Two tail panels of an unmanned aircraft lean together like a roof, and this part joins them at the top. Each panel rises at 35 degrees toward the middle and sweeps back by 3.5 degrees; its chord is 212 mm and its symmetrical section 14 percent thick. The joint faces have their noses 66.7 mm to each side of the centre line, at equal height. From each panel two tubes stick out by about 28 mm: 12 mm in diameter at 112 mm behind the nose and 8 mm at 24 mm. Each panel's lift reaches about 50 N, half of it at this end. It flies in rain and sun; 120 a year are needed.

The shape bends in two directions and has four slanted bores, which would take a costly mould or several set-ups. Printed in PA12 powder it is one piece, and 120 a year don't pay for a tool.

Outside, the panels' section runs on through a curve that rises 22 mm over the joint faces, so there is no sharp corner in the airflow. Inside, the part is a shell with 1.3 mm walls, open at both ends so that loose powder comes out. Solid blocks stay only round the tubes, with about 1.85 mm beside each bore. The bores are 28 mm deep and 0.3 mm wider than the tubes, which leaves room for adhesive, so each panel's load passes over a long bonded sleeve.

The model, in CadQuery:

```python
"""Tail apex."""

import math
import cadquery as cq

SEAM = 0.5  # gap between neighbouring covers
FOIL = ((0, 0), (0.008, 0.07), (0.2, 0.135), (0.6, 0.08))  # control points of one side of the section, up to its trailing edge
FOIL_INSET, FOIL_END_SLOPE = ((1, 0), (1.1, 1.45), (0, 0.8), (0, 1.35)), 0.2  # how its points move for each mm of wall
TAIL_FOIL = 0.8  # each surface as a share of that curve: the tail is 14% thick
TRAILING = 0.6
BOOM_Y = 665
TAIL_SLOPE, TAIL_SWEEP, TAIL_CHORD, TAIL_SPAN = 35, 3.5, 212, 664
TAIL_ROOT = (1820, 55 - BOOM_Y, 327)  # leading edge where the left panel begins
TAIL_TUBES = ((112, 12), (24, 8))
TUBE_OUT = 28
APEX_WALL = 1.3
APEX_RISE = 22


def surface(chord, side, wall=0, edge=TRAILING):
    """The upper or lower curve of a wing section, one wall in from its outside."""
    points = [
        cq.Vector(u * chord + wall * aft, 0, h * chord * side - wall * math.copysign(down, side))
        for (u, h), (aft, down) in zip(FOIL, FOIL_INSET)
    ]
    end = cq.Vector(
        chord - max(wall - edge, 0) / (FOIL_END_SLOPE * abs(side)),
        0,
        math.copysign(max(edge - wall, 0), side),
    )
    return cq.Edge.makeBezier([*points, end])


def tail_section(place, wall=0):
    upper, lower = (surface(TAIL_CHORD, side, wall) for side in (TAIL_FOIL, -TAIL_FOIL))
    edges = [upper, lower]
    if (upper.endPoint() - lower.endPoint()).Length > 0.01:
        edges = [upper, cq.Edge.makeLine(upper.endPoint(), lower.endPoint()), lower]
    return cq.Wire.assembleEdges(edges).moved(place)


def panel_place(origin, slope, sweep):
    """A place tilted up by its slope, then swept back."""
    return cq.Location(origin, (1, 0, 0), slope) * cq.Location((0, 0, 0), (0, 0, 1), -sweep)


def loft(places, wall=0):
    return cq.Workplane(obj=cq.Solid.makeLoft([tail_section(place, wall) for place in places]))


def at_both_ends(tool):
    """A tool drawn in the frame of the left end, there and on the other side of the aircraft."""
    return cq.Workplane(obj=tool.val().moved(end)).mirror("XZ", union=True)


TAIL = panel_place(TAIL_ROOT, TAIL_SLOPE, TAIL_SWEEP)  # the left panel; y runs from the boom up to the apex
APEX_END = TAIL * cq.Location((0, TAIL_SPAN + SEAM, 0))

half = APEX_END.toTuple()[0][1]
end = panel_place((0, half, 0), TAIL_SLOPE, TAIL_SWEEP)
room_end = end * cq.Location((0, -0.5, 0))
room_x, room_y, room_z = room_end.toTuple()[0]

bends = [
    panel_place((2.5, 0.52 * half, 0.76 * APEX_RISE), TAIL_SLOPE / 2, TAIL_SWEEP / 2),
    cq.Location((3.5, 0, APEX_RISE)),
    panel_place((2.5, -0.52 * half, 0.76 * APEX_RISE), -TAIL_SLOPE / 2, -TAIL_SWEEP / 2),
]
apex = loft([end, *bends, panel_place((0, -half, 0), -TAIL_SLOPE, -TAIL_SWEEP)])
room = loft(
    [room_end, *bends, panel_place((room_x, -room_y, room_z), -TAIL_SLOPE, -TAIL_SWEEP)],
    APEX_WALL,
)

# Blocks round the two tubes
for x, d in TAIL_TUBES:
    seat = cq.Workplane(origin=(x, (TUBE_OUT - 1) / 2, 0)).box(d + 4, TUBE_OUT + 5, 60)
    room = room.cut(at_both_ends(seat))
apex = apex.cut(room)

# and their bores
for x, d in TAIL_TUBES:
    bore = cq.Workplane("XZ", origin=(x, -1, 0)).circle((d + 0.3) / 2).extrude(-(TUBE_OUT + 1))
    apex = apex.cut(at_both_ends(bore))

result = apex
```
